A telescopic shaft turns a robot's tool. Its upper member hangs in a fork and carries a block at its foot; another block slides along it on a dry polymer film with a 20 mm bore.

The fork's seat and the lower block's floor are 535 mm apart; take the floor as datum. Both sockets have a bore of 19.96 mm and are 28 mm deep. In the fork, two crossed 6 mm pins pass 516 and 526 mm up. In the block, a 4 mm spring pin passes at 21.5 mm, parallel to the fork's lower pin, and a sleeve of 16.26 mm, 14 mm long, expands inside the end. Torque reaches 14 N m, or 30 in a fault, with about as much bending. Play in the film: 0.05 to 0.1 mm. It moves with every pick, so keep it light. 150 a year.

Torque and bending together, at little weight, call for a tube. I saw it from 6061-T6, grind the outside to 19.92 mm, and hard-anodise it so that it can slide dry. The coat is 25 µm thick, 30 at most. Half of it grows outward, so the tube ends at 19.945 mm, with 0.055 mm of play in the film. A coat of 50 µm would make it 19.97 mm, too thick for the sockets.

The bore is 16 mm, a wall of 1.96 mm. At 30 N m the shear is 30,000 × 9.96/9024 mm⁴ = 33 MPa, and 30 N m of bending adds 66 MPa on 906/2 = 453 mm³ of modulus. Yield is 240 MPa.

Every cross hole lies inside a socket, so the free length is plain. The two holes for the fork's pins are reamed to 5.97 mm, a press fit without play. The spring pin's hole is 4 mm. The lower end is reamed to 16.2 mm, 17 mm deep, so the sleeve grips by 0.06 mm before it is expanded. Holes are masked for anodising.

The model, in OpenSCAD:

```openscad
// Upper tube.

$fn = 96;

TIGHT = 0.03;
TUBE_PIN_D = 6;
TUBE_PINS = [[9, 0], [19, 90]];
UPPER_TUBE = [20, 2, 535];
TUBE_UNDER = 0.08;  // the tube is ground this much under size, to h6; hard-anodised, it runs in the film with 0.05 to 0.1 of play
SEAT_REAM = 0.2;  // the lower end is reamed for the sleeve
SEAT_DEPTH = 17;
SLIDE_PIN_D = 4;
SLIDE_PIN_Z = 21.5;
eps = 0.01;

function ground_d(size) = size[0] - TUBE_UNDER;

function sleeve_seat_d(size) = size[0] - 2 * size[1] + SEAT_REAM;

module tube(d, wall, length) {
    linear_extrude(length)
        difference() {
            circle(d = d);
            circle(d = d - 2 * wall);
        }
}

// Two crossed pins under a tube's end at z = end, each about its middle.
module tube_pins(end, d, length) {
    for (pin = TUBE_PINS)
        translate([0, 0, end - pin[0]])
            rotate([0, 0, pin[1]])
                rotate([0, 90, 0])
                    cylinder(h = length, d = d, center = true);
}

module ground_tube(size) {
    tube(ground_d(size), size[1] - TUBE_UNDER / 2, size[2]);
}

difference() {
    ground_tube(UPPER_TUBE);

    translate([0, 0, -eps])
        cylinder(h = SEAT_DEPTH + eps, d = sleeve_seat_d(UPPER_TUBE));

    tube_pins(UPPER_TUBE[2], TUBE_PIN_D - TIGHT, 2 * UPPER_TUBE[0]);

    translate([0, 0, SLIDE_PIN_Z])
        rotate([90, 0, 0])
            cylinder(h = 2 * UPPER_TUBE[0], d = SLIDE_PIN_D, center = true);
}
```
